Four trailer wheels share one 60 mm axle, held in a welded rocker by three plates: one at each end and one between the wheel pairs. This is the one in the middle. Each trailer has two, so we need ten a year.

Datum is the axle's centre. The plate is welded between the rocker's front and rear plates, whose inner faces are 202 mm from the axle. They can be joined from 115 mm below it to 47 above. The ground is 195 mm below and the trailer's deck 265 above.

Wheels turn close on both sides, so the plate may be no thicker than 22 mm.

The axle pushes up on it with about 135 kN, as the middle support of a beam on three. All three bores must line up after welding, so that the axle can be pushed through.

135 kN in the middle of a 404 mm span bends the plate with 13.6 kN m, exactly where the axle hole weakens it. A plate as high as its welds, 162 mm, would keep only 17 mm above the hole and reach about 305 MPa.

There is room above, so the upper edge rises to a 120 mm wide hump, 105 mm over the axle. This leaves 75 mm of steel above the hole, and the stress falls to about 88 MPa. The slopes run down to the welds, where the moment fades.

It is laser-cut from 20 mm S355, within the wheels' 22. The bore is finished in the loose plate to 60.3 mm. The rocker is then welded on a mandrel through all three plates, and the 0.3 mm takes up what the weld still moves. Both mouths are chamfered for the axle. Four 6.6 mm holes hold the plate for boring and in the jig.

CAD program (CadQuery, mm):

```python
"""Middle web. It takes over half of the axle's load, and rises above it."""

import cadquery as cq

CLEAR = {3: 3.2, 4: 4.5, 5: 5.5, 6: 6.6, 8: 9, 10: 11, 12: 13.5, 16: 17.5, 20: 21}  # clearance holes
LEAD = 1  # lead-in chamfers
EDGE_BREAK = 0.5  # ground off the cut edges that a hand meets
WELD_PLAY = 0.3  # in bores that are finished before welding; the jig holds them in line to 0.2
SHAFT = 60  # posts, rocker pins and axles
ROCKER_BOTTOM = 80
TRAILER_WHEEL = (390, 135)
GEAR_Z = TRAILER_WHEEL[0] / 2
ROCKER_SHOULDER = 242
ROCKER_HUMP = (120, 300)
ROCKER_IN = 404
ROCKER_WEB_T = 20

TOOLING_D = CLEAR[6]
hump = [(ROCKER_HUMP[0] / 2, ROCKER_HUMP[1])]

half = [(x, z - GEAR_Z) for x, z in ((ROCKER_IN / 2, ROCKER_BOTTOM), (ROCKER_IN / 2, ROCKER_SHOULDER), *hump)]
plate = (
    cq.Workplane("XY")
    .polyline([*half, *[(-x, z) for x, z in reversed(half)]])
    .close()
    .extrude(ROCKER_WEB_T)
    .faces("<Z or >Z")
    .edges()
    .chamfer(EDGE_BREAK)
)
plate = (
    plate.faces(">Z")
    .workplane(origin=(0, 0, 0))
    .hole(SHAFT + WELD_PLAY)
    .edges(cq.selectors.RadiusNthSelector(-1))
    .chamfer(LEAD)
)
plate = (
    plate.faces(">Z")
    .workplane(origin=(0, -35, 0))
    .rarray(300, 100, 2, 2)
    .hole(TOOLING_D)
)

result = plate
```
